- Spine of a small pipe crawler: joins a front and a rear frame and houses the controller. Five a year, dry rooms.
- Datum: centre line and front end.
- The front frame's shoulder meets the front end; its feet cover the outside to 23 mm. The frames fit a 25 mm square.
- M2 screws enter the right and bottom sides: front frame at 8 and 15 mm, rear frame at 43.5 mm.
- Two M2 set screws push forward on the rear end at 46.5 mm, 11.5 mm above and below the centre line, with 40 N together.
- Printed guides, 20.2 mm square overall, enter from the front and need play.
- Plugs are mated by finger from all four sides, around 32 mm from the front end. The largest group covers 9 × 14 mm.
- A tether may pull the rear frame back with 60 N.

Everything here sits on or in a 25 mm square, so I start from square aluminium tube in 6061-T6, sawn to 46.5 mm. The stock gives the section for nothing; only the ends, ports and holes are machined.

A 2 mm wall leaves a 21 mm bore, 0.4 mm a side round the guides. It also gives the M2 screws five turns of thread without nuts, and the set screws a land 1.6 mm wide, inside the chamfer, to push on.

Each side has a 16 × 17 mm port centred at 32 mm, large enough for the plugs and a fingertip. The two sides without screws get a second port, which saves weight. Beside the ports about 50 mm² of corner metal remains, so 60 N gives little more than 1 MPa on average. The outer end edges are chamfered 0.4 mm to enter the frames.

CAD program (CadQuery, mm):

```python
"""Core tube. The origin is on the centre line, 10 mm behind the front end; the front faces -y and the top +z.
Sides 0 to 3 are top, right, bottom and left, seen from the front."""

import cadquery as cq

M2 = 2
CORE, CORE_WALL, CORE_R, CORE_FRONT, CORE_REAR, CORE_EDGE = 25, 2, 2.5, -10, 36.5, 0.4
SKIN = CORE / 2
SEAT_SIDES = (1, 2)
PORT_Y, PORT_W, PORT_L, PORT_R = 22, 16, 17, 2  # a finger reaches the plugs through these ports
LIGHTENING_Y = 2.5  # a second port lightens each side that has no screws
FOOT_SCREWS = (-2, 5)
LOCK_Y = 33.5


def square(side, radius, y0, y1):
    return (
        cq.Workplane("XY", origin=(0, y0, 0))
        .box(side, y1 - y0, side, centered=(True, False, True))
        .edges("|Y")
        .fillet(radius)
    )


def make_core_tube():
    tube = square(CORE, CORE_R, CORE_FRONT, CORE_REAR).faces("<Y or >Y").edges().chamfer(CORE_EDGE)
    tube = tube.cut(square(CORE - 2 * CORE_WALL, CORE_R - CORE_WALL, CORE_FRONT, CORE_REAR))
    face = cq.Workplane("XY", origin=(0, 0, SKIN))
    for k in range(4):
        openings = (
            face.pushPoints([(0, y) for y in core_ports(k)])
            .rect(PORT_W, PORT_L)
            .extrude(-CORE_WALL)
            .edges("|Z")
            .fillet(PORT_R)
        )
        for y in core_holes(k):
            openings = openings.union(face.moveTo(0, y).circle(M2 / 2).extrude(-CORE_WALL))
        tube = tube.cut(openings.rotate((0, 0, 0), (0, 1, 0), 90 * k))
    return tube


def core_ports(k):
    return (PORT_Y,) if k in SEAT_SIDES else (PORT_Y, LIGHTENING_Y)


def core_holes(k):
    """Where the M2 threads lie in side k."""
    return (*FOOT_SCREWS, LOCK_Y) if k in SEAT_SIDES else ()


result = make_core_tube()
```
